- Shaft of a flat 1.25 kW track motor in a firefighting robot, running at 3,000 rpm.
- Datum: outer face of the front bearing; the reducer lies on the negative side.
- Bearings 17 × 35 × 10 mm, at 0 to 10 and 46 to 56.
- Magnet ring, glued on: bore 62 mm, at 15 to 44. The air gap to the stator is 0.6 mm a side.
- Reducer hub: bore 14 mm, from −3.5 to a floor at −24; keyway 5 mm.
- Brake disc: bore 14 mm, at 59 to 77; keyway 5 mm.
- Encoder hub: bore 14 mm, at 95.3 to 109.3, held by a set screw. The other motor's shaft starts 2.3 mm past that.
- Torque: 4 N m, peak 6.9; the brake holds 6.
- Dry housing, shocks from driving.
- 40 a year.

With only 0.6 mm of air gap, the magnet ring must run true to both bearings. So I turn its seat and the journals on one shaft, with no separate hub between them, and grind both journals in line. At 40 a year, cutting this from 70 mm bar costs less than a forging die.

The seat is 61.97 mm, which leaves a thin film for the glue. A 66 mm collar at its front end sets the ring's place along the shaft.

Torque is small: 6.9 N m gives 26 MPa in the 11 mm core that a keyseat leaves of the 14 mm ends, and about 45 MPa on a 5 × 16 mm key. Plain C45 does. Both ends have the same 14 mm diameter and the same key, so reducer, brake and encoder need one bore size.

The front end stops at −23, 1 mm short of the reducer hub's floor. The rear end is flush with the encoder hub, because the next shaft is so near. Short 22 mm shoulders locate the bearings.

The part in build123d (millimetres):

```python
"""Rotor shaft."""

from build123d import *

M5 = 0.01
STACK = 25
STACK_AT = 17
ROTOR_BORE = 62
MOTOR_L = 52
SHIELD_T = 7
ROTOR_JOURNAL = 17
ROTOR_END = 14
BACK_BEARING_AT = 46
BRAKE_L = 36.3
ENCODER_HUB_L = 14
BRAKE_AT = MOTOR_L + SHIELD_T
ROTOR_KEYS = (-13, BRAKE_AT + 9)
X = Vector(1, 0, 0)
Z = Vector(0, 0, 1)


def frame(origin, z=Z, x=X):
    return Location(Plane(origin, x_dir=x, z_dir=z))


def half_section(*points):
    """The section of a turned piece: its corners as (diameter, z) or (diameter, z, chamfer)."""
    plain = [Vector(p[0] / 2, p[1]) for p in points]
    outline = []
    for k, point in enumerate(points):
        neighbours = (plain[k - 1], plain[(k + 1) % len(plain)])
        outline += [plain[k] + (n - plain[k]).normalized() * point[2] for n in neighbours] if len(point) > 2 else [plain[k]]
    with BuildSketch(Plane.XZ) as section:
        with BuildLine():
            Polyline(*outline, close=True)
        make_face()
    return section.sketch


def key_seat(face, length, width, depth):
    with BuildSketch(Plane(face)) as seat:
        SlotOverall(length, width)
    extrude(seat.sketch, amount=-depth, mode=Mode.SUBTRACT)


rotor, end = (STACK_AT - 2, STACK_AT + STACK + 2), BRAKE_AT + BRAKE_L + ENCODER_HUB_L
with BuildPart() as shaft:
    revolve(half_section(
        (0, -23), (ROTOR_END, -23, 0.5), (ROTOR_END, -1), (ROTOR_JOURNAL + M5, -1, 0.5), (ROTOR_JOURNAL + M5, 10), (22, 10), (22, rotor[0] - 2),
        (ROTOR_BORE + 4, rotor[0] - 2), (ROTOR_BORE + 4, rotor[0]), (ROTOR_BORE - 0.03, rotor[0]), (ROTOR_BORE - 0.03, rotor[1], 0.5),
        (22, rotor[1]), (22, BACK_BEARING_AT), (ROTOR_JOURNAL + M5, BACK_BEARING_AT), (ROTOR_JOURNAL + M5, BRAKE_AT - 2, 0.5),
        (ROTOR_END, BRAKE_AT - 2), (ROTOR_END, end, 0.5), (0, end)), Axis.Z)
    for z in ROTOR_KEYS:
        key_seat(frame((ROTOR_END / 2, 0, z), z=X, x=Z), 16, 5, 3)  # DIN 6885

result = shaft.part
```
